- This part holds a frameless motor's stator, its rear rotor bearing and a brake inside a robot joint.
- Datum: the face that meets the motor's lid. The lid has a 103.97 mm spigot, 2 mm high.
- Sixteen M5 screws on a 120 mm circle pass through and clamp the stack with about 7 kN each. Their heads are 8.5 mm wide.
- On the same circle stand four M4 pillars and a 4 mm guide dowel. Two M3 lid screws sit on a 125 mm circle.
- Stator: 103.94 mm outside, at 6 to 38 mm, held in its bore by retaining compound. Its windings are 98 mm across and reach 45 mm. The leads leave sideways through an 11 mm bush.
- Bearing: 52 × 7 mm at 47 to 54 mm, with a 1.5 mm spring behind it. The shaft is 40 mm.
- Brake: 100 mm across, at 57 mm, with three M4 screws on a 90 mm circle.
- Everything must pass a 138 mm bore.
- Torque: 5 Nm. 1,500 a year.

Stator and bearing must share one axis, so both seats are turned in 6061-T6, which also carries the motor's heat to the flange.

The stator slides into a 104 mm bore and stops on a step at 38 mm; beyond it the bore is 100 mm and clears the windings. The same 104 mm bore takes the lid's spigot, which lines up the front bearing.

The end wall is 10 mm thick. Its 52 mm pocket holds the bearing and spring behind a 1.5 mm lip with a 47 mm opening, and the three M4 brake threads go right through it.

The barrel is 110 mm outside, because the M5 heads leave 111.5 mm between them. That makes 3 mm of wall round the stator, enough for 5 Nm. The flange is 135 mm across and 7 mm thick and passes the 138 mm bore. The lead hole lies beside the windings, in the thicker 5 mm wall for most of its width.

CAD program (CadQuery, mm):

```python
"""Arm motor carrier. The datum, the face that meets the motor's lid, lies at z = -20; the brake is toward +z."""

from math import dist
import cadquery as cq

PIN_PLAY = 0.1  # on the diameter of a hole that a dowel only passes
LEAD, BREAK = 0.5, 0.3  # lead-in chamfers
CLEAR = {5: 5.5}
BALL_W, SPRING_H, LIP = 7, 1.5, 1.5  # rotor bearings, their wave spring and its shoulder

# J1 to J3
# z runs along the joint's axis from the side port's centre toward the cap; the port points along +x.
bearing_w, bearing_z = 18, -81
web = 14
spline_d, spline_w, spline_pcd, spline, splines = 135, 25, 120, (5, 45), 16
ball_d, ball_shoulder, rear_ball_z = 52, 47, 27
lid_t, lid_pcd, lid, guide_pin = 4, 125, (3, 10), (4, 40)
carrier_d, carrier_flange, carrier_bore, lead_hole = 110, 7, 100, 11
stator_d, iron_z, iron = 104, -14, 32
brake_pcd, brake = 90, (4, 30)
post_thread = 4

carrier_z = bearing_z + bearing_w + web + spline_w + lid_t
pillar_z = carrier_z + carrier_flange
iron_end = iron_z + iron
brake_z = rear_ball_z + BALL_W + SPRING_H + LIP


def chamfered(outline):
    """The corners of an outline of (diameter, z) or (diameter, z, chamfer), as (radius, z)."""
    corners, out = [(p[0] / 2, p[1]) for p in outline], []
    for k, (here, given) in enumerate(zip(corners, outline)):
        if len(given) == 2:
            out.append(here)
            continue
        for other in (corners[k - 1], corners[(k + 1) % len(corners)]):
            share = given[2] / dist(here, other)
            out.append(tuple(a + (b - a) * share for a, b in zip(here, other)))
    return out


motor_carrier_outline = [
    (stator_d, carrier_z, LEAD), (spline_d, carrier_z, BREAK), (spline_d, pillar_z, BREAK), (carrier_d, pillar_z), (carrier_d, brake_z, 1),
    (ball_shoulder, brake_z), (ball_shoulder, brake_z - LIP), (ball_d, brake_z - LIP), (ball_d, rear_ball_z, LEAD),
    (carrier_bore, rear_ball_z), (carrier_bore, iron_end), (stator_d, iron_end),
]

flange_top = cq.Workplane("XY", origin=(0, 0, pillar_z))
brake_seat = cq.Workplane("XY", origin=(0, 0, brake_z))

part = (
    cq.Workplane("XZ")
    .polyline(chamfered(motor_carrier_outline))
    .close()
    .revolve(360, (0, 0, 0), (0, 1, 0))
)

part = (
    part.copyWorkplane(flange_top)
    .polarArray(spline_pcd / 2, 180 / splines, 360, splines)
    .hole(CLEAR[spline[0]], carrier_flange)
)
part = (
    part.copyWorkplane(flange_top)
    .polarArray(spline_pcd / 2, 45, 360, 4)
    .hole(post_thread, carrier_flange)
)
# One long dowel in the web clocks circular spline, lid and carrier.
part = (
    part.copyWorkplane(flange_top)
    .pushPoints([(-spline_pcd / 2, 0)])
    .hole(guide_pin[0] + PIN_PLAY, carrier_flange)
)
part = (
    part.copyWorkplane(flange_top)
    .polarArray(lid_pcd / 2, 90, 360, 2)
    .hole(lid[0], carrier_flange)
)
part = (
    part.copyWorkplane(brake_seat)
    .polarArray(brake_pcd / 2, 0, 360, 3)
    .hole(brake[0], brake_z - rear_ball_z)
)

lead_hole_cutter = (
    cq.Workplane("YZ", origin=(-carrier_d / 2, 0, (iron_end + rear_ball_z) / 2 - 1))
    .circle(lead_hole / 2)
    .extrude((carrier_d - carrier_bore) / 2 + 1)
)

result = part.cut(lead_hole_cutter)
```
